Each 400 V coil is wound from aluminium foil. From its outer end we need a conductor up to the phase bar: 909 A continuous, 16.5 kA for 2 s, in oil up to 100 °C. One design must suit all three phases, 1,500 a year.

Datum is the coil's bottom edge and the foil's outer face; forward is away from the core.

- Foil: from 10 to 520 mm up, on a flat 70 wide. The coil is 530 high, and the 10 kV winding goes on over this conductor, so a thick one pushes that outward.
- Earthed clamp flange: at 578 up, its edge 1.6 behind the foil's face.
- The coil's other conductor comes forward over the coil, underside at 558, and turns up round a 23 mm radius to a front face 17.4 forward. Keep about 10 mm of oil.
- Phase bars: 659 to 719 up. Two have their front face 27.4 forward; the third is set to meet this part's front.

The conductor is a flat aluminium bar of 70 x 8, which welds directly to the aluminium foil. Its 560 mm² carry 909 A at 1.6 A/mm². Seventy is the full width of the coil's flat, so the section needs only 8 mm of depth under the outer winding.

It runs straight for 530 mm, past the foil's whole height, so current enters along the entire edge. Carried on straight, it would pass the earthed flange with 1.6 mm to spare. So just above the coil it cranks forward at 45° by 27.4 mm, which puts it 28 mm from the flange at the nearest and level with the phase bars. The slope also follows the round of the other conductor, about 10 mm away.

The bar ends at 711. It laps the phase bar by 52 mm and stops 8 short of its top edge, which leaves a land for the weld. It is cut from flat bar and bent to an inside radius of 15.

CAD program (build123d, mm):

```python
"""Finish bar. From the foil's outer end, cranked at 45 degrees, up to its phase bar, to which it is welded."""

from itertools import pairwise
from build123d import *

TROUGH_Z = 66
TROUGH_T = 4
FLOOR_Z = TROUGH_Z + TROUGH_T
WINDOW_H = 560
PACKETS = ((170, 47), (160, 64), (150, 72), (120, 85), (80, 92))  # strip width, half the stack
CORE_W = PACKETS[0][0]
FOOT_T = 12
LINER_T = 3
FOOT_Z = FLOOR_Z + 5  # the core's feet stand 5 clear of the tank's floor
LOWER_YOKE_Z = FOOT_Z + FOOT_T + LINER_T + CORE_W / 2
LIMB_L = WINDOW_H + CORE_W
CORE_Z = LOWER_YOKE_Z + LIMB_L / 2
OVAL_X, OVAL_Y = 35, 42
COIL_H = 530
LV_BUILDS = (15, 14)
COIL_Z = CORE_Z - COIL_H / 2
DUCT = 5.1
LV_R = 56.5
LV_OUT = LV_R + sum(LV_BUILDS) + DUCT
RISER_W, RISER_T, RISER_R = 2 * OVAL_X, 8, 15  # the bars welded to both ends of the foil
LV_SWELL = RISER_T
BAR_T = 10
PHASE_BAR_Z = 964
LINK_Y = -150
LINK_T = 8
LINK_TAIL = 22
PHASE_BAR_Y = LINK_Y - LINK_T
FINISH_Y = -OVAL_Y - LV_SWELL - LV_OUT
FINISH_KNEE = 10
FINISH_REACH = PHASE_BAR_Y - BAR_T - FINISH_Y
FINISH_FOLD = [(0, 0), (0, COIL_H + FINISH_KNEE), (FINISH_REACH, COIL_H + FINISH_KNEE - FINISH_REACH), (FINISH_REACH, PHASE_BAR_Z + LINK_TAIL - COIL_Z)]


def outline(corners, plane=Plane.XZ):
    with BuildSketch(plane) as sketch:
        Polygon(*[corner[:2] for corner in corners], align=None)
        for u, v, *radius in corners:
            if radius:
                fillet(sketch.vertices().sort_by_distance((u, v, 0))[0], radius[0])
    return sketch.sketch


def folded(path, thickness, radius, plane):
    """The section of a sheet that lies to the left of path, bent to this inside radius."""
    ways = [(Vector(b) - Vector(a)).normalized() for a, b in pairwise(path)]
    near, far = [], []
    for point, before, after in zip(path, ways[:1] + ways, ways + ways[-1:]):
        across = Vector(point) + (before + after).rotate(Axis.Z, 90) * thickness / (1 + before.dot(after))
        turn = before.cross(after).Z
        bent = abs(turn) > 1e-6
        near.append((*point, *[radius + thickness * (turn > 0)] * bent))
        far.append((across.X, across.Y, *[radius + thickness * (turn < 0)] * bent))
    return outline(near + far[::-1], plane)


with BuildPart() as bar:
    extrude(folded(FINISH_FOLD, RISER_T, RISER_R, Plane.YZ), RISER_W / 2, both=True)

result = bar.part
```
